- The upper arm of a robot, between shoulder and elbow. Datum: middle plane of the lower coupling; the upper one's lies 475 mm away.
- Lower end: V-rim Ø122 on a Ø116 neck, 24 face teeth, against a Ø150 housing.
- Upper end: V-rim Ø96 on a Ø90 neck, 18 face teeth, against a Ø120 housing.
- Both rims have 30° flanks. In each, one tooth is 3 mm wider and has a hole for a 2.5 mm clocking pin, on Ø110 and Ø84, both at the same angle.
- Clamps take 8 mm on each side of both middle planes.
- Each coupling is sealed by an O-ring of 2.65 mm cord outside the teeth, round a step of Ø117 below and Ø91 above. It is squeezed between two lands 2.3 mm apart; the tube's land lies 0.85 mm from the middle plane, on the tube's side.
- Four leads run inside and swing up to 35 mm from the axis.
- Bending of 433 Nm at most. Rain and water jets.
- The shop has no hydroforming press. 1,500 a year.

With no press to swell a tube, the choice is a casting or a drawn tube with bonded ends. I take one A356 casting, which has no bonds to prove. The inside is wider than both end bores, so it needs a sand core. The outside and both rims are turned, and the teeth milled.

The tube starts as a Ø150 collar, flush with the shoulder, and narrows in a long arc to Ø120, the elbow's size, 101 mm up. The wall there is 4.5 mm. At 433 Nm it bears 433 / 45.4 cm³ = 9.5 MPa and the tube bends by about 1 mrad. The upper neck, Ø90 outside and Ø78 inside, would see 14 MPa under the same moment.

End walls of 7 and 6 mm, with cones behind them, lead the load from the necks into the shell. The Ø78 bore still clears the swinging leads.

The model, in CadQuery:

```python
"""Upper tube."""

import math
import cadquery as cq

UPPER_ARM = 647.5
SHOULDER_PORT = 95.5
ELBOW_PORT = 77
UPPER_TUBE = UPPER_ARM - SHOULDER_PORT - ELBOW_PORT


class LARGE:
    r, band = 75, 8
    port_wall, port_cone = 7, 18  # housing
    rim, rim_edge, bore, neck_fillet, teeth = 61, 3.6, 52, 1.5, 24  # coupling


class MEDIUM:
    r, band = 60, 8
    port_wall, port_cone = 6, 12  # housing
    rim, rim_edge, bore, neck_fillet, teeth = 48, 3.6, 39, 1.5, 18  # coupling


FLANK = math.tan(math.radians(30))
V_DEPTH = 3
HOLLOW_FACE, HOLLOW_DEPTH = 0.5, 1.9
TOOTH_ROOT, TOOTH_TIP = 0.8, -0.9
TOOTH_LAND = 0.85
SEAL_STEP = 2.5
KEY_TOOTH = 3  # one tooth is this much wider, and takes the pin that clocks the coupling
KEY_PIN_LENGTH = 10
KEY_PIN_DEPTH = 5
KEY_PIN_HOLE = 3
BAND_CHAMFER = 0.3
for s in (LARGE, MEDIUM):  # what follows from the sizes above
    s.neck = s.rim - V_DEPTH
    s.step = s.rim - SEAL_STEP
    s.key_pin = (s.bore + s.neck) / 2
    s.z_neck = s.rim_edge + V_DEPTH * FLANK
UPPER_FLARE = (31, 101, 60, 171)
UPPER_WALL = 4.5


def flank_width(z, tooth):
    """Half the width of a tooth, or of its hollow, at height z."""
    return (z - HOLLOW_FACE + HOLLOW_DEPTH) / FLANK + (KEY_TOOTH / 2 if tooth == 0 else 0)


def hollows(s):
    out, low, high = [], HOLLOW_FACE - HOLLOW_DEPTH, HOLLOW_FACE + 1
    for k in range(s.teeth):
        foot, top = flank_width(low, k), flank_width(high, k)
        vee = [(-foot, low)] * (k == 0) + [(foot, low), (top, high), (-top, high)]
        hollow = cq.Workplane("YZ", origin=(s.bore - 2, 0, 0)).polyline(vee).close().extrude(s.rim - s.bore + 4)
        out.append(hollow.rotate((0, 0, 0), (0, 0, 1), k * 360 / s.teeth))
    return out


KEY_PIN_FOOT = HOLLOW_FACE - HOLLOW_DEPTH - KEY_PIN_DEPTH
KEY_PIN_ROOM = KEY_PIN_FOOT + KEY_PIN_LENGTH + 0.6


def key_pin_hole(s):
    return cq.Workplane("XY", origin=(s.key_pin, 0, TOOTH_TIP)).circle(KEY_PIN_HOLE / 2).extrude(KEY_PIN_ROOM - TOOTH_TIP)


def tooth_gaps(s):
    z0 = TOOTH_TIP - 0.2
    gaps = cq.Workplane("XY", origin=(0, 0, z0)).circle(s.rim + 0.5).circle(s.bore - 0.5).extrude(TOOTH_ROOT - z0)
    for hollow in hollows(s):
        gaps = gaps.cut(hollow)
    return gaps


def tube_profile(low, high, length, flare, wall):
    collar, end, radius, arc = flare
    top = length - high.band
    near, away = low.neck_fillet, high.neck_fillet
    return (
        cq.Workplane("XZ")
        # from the bore over the teeth and the V-rim to the neck
        .moveTo(low.bore, TOOTH_TIP)
        .lineTo(low.step, TOOTH_TIP)
        .lineTo(low.step, TOOTH_LAND)
        .lineTo(low.rim, TOOTH_LAND)
        .lineTo(low.rim, low.rim_edge)
        .lineTo(low.neck, low.z_neck)
        # outside
        .lineTo(low.neck, low.band - near)
        .radiusArc((low.neck + near, low.band), near)
        .lineTo(low.r - BAND_CHAMFER, low.band)
        .lineTo(low.r, low.band + BAND_CHAMFER)
        .lineTo(low.r, collar)
        .radiusArc((radius, end), arc)
        .lineTo(high.r, top - BAND_CHAMFER)
        .lineTo(high.r - BAND_CHAMFER, top)
        .lineTo(high.neck + away, top)
        .radiusArc((high.neck, top + away), away)
        # far rim and teeth
        .lineTo(high.neck, length - high.z_neck)
        .lineTo(high.rim, length - high.rim_edge)
        .lineTo(high.rim, length - TOOTH_LAND)
        .lineTo(high.step, length - TOOTH_LAND)
        .lineTo(high.step, length - TOOTH_TIP)
        .lineTo(high.bore, length - TOOTH_TIP)
        # inside
        .lineTo(high.bore, top - high.port_wall)
        .lineTo(high.r - wall, top - high.port_wall - high.port_cone)
        .lineTo(radius - wall, end)
        .radiusArc((low.r - wall, collar - 1), -arc - wall)
        .lineTo(low.r - wall, min(low.band + low.port_wall + low.port_cone, collar - 2))
        .lineTo(low.bore, low.band + low.port_wall)
        .close()
    )


UPPER = (LARGE, MEDIUM, UPPER_TUBE, UPPER_FLARE, UPPER_WALL)


def make_tube(low, high, length, flare, wall):  # cast and turned, for want of a hydroforming press
    part = tube_profile(low, high, length, flare, wall).revolve(360, (0, 0, 0), (0, 1, 0))
    for tool in (tooth_gaps(low), key_pin_hole(low)):
        part = part.cut(tool)
    for tool in (tooth_gaps(high), key_pin_hole(high)):
        part = part.cut(tool.rotate((0, 0, 0), (1, 0, 0), 180).translate((0, 0, length)))
    return part


result = make_tube(*UPPER)
```
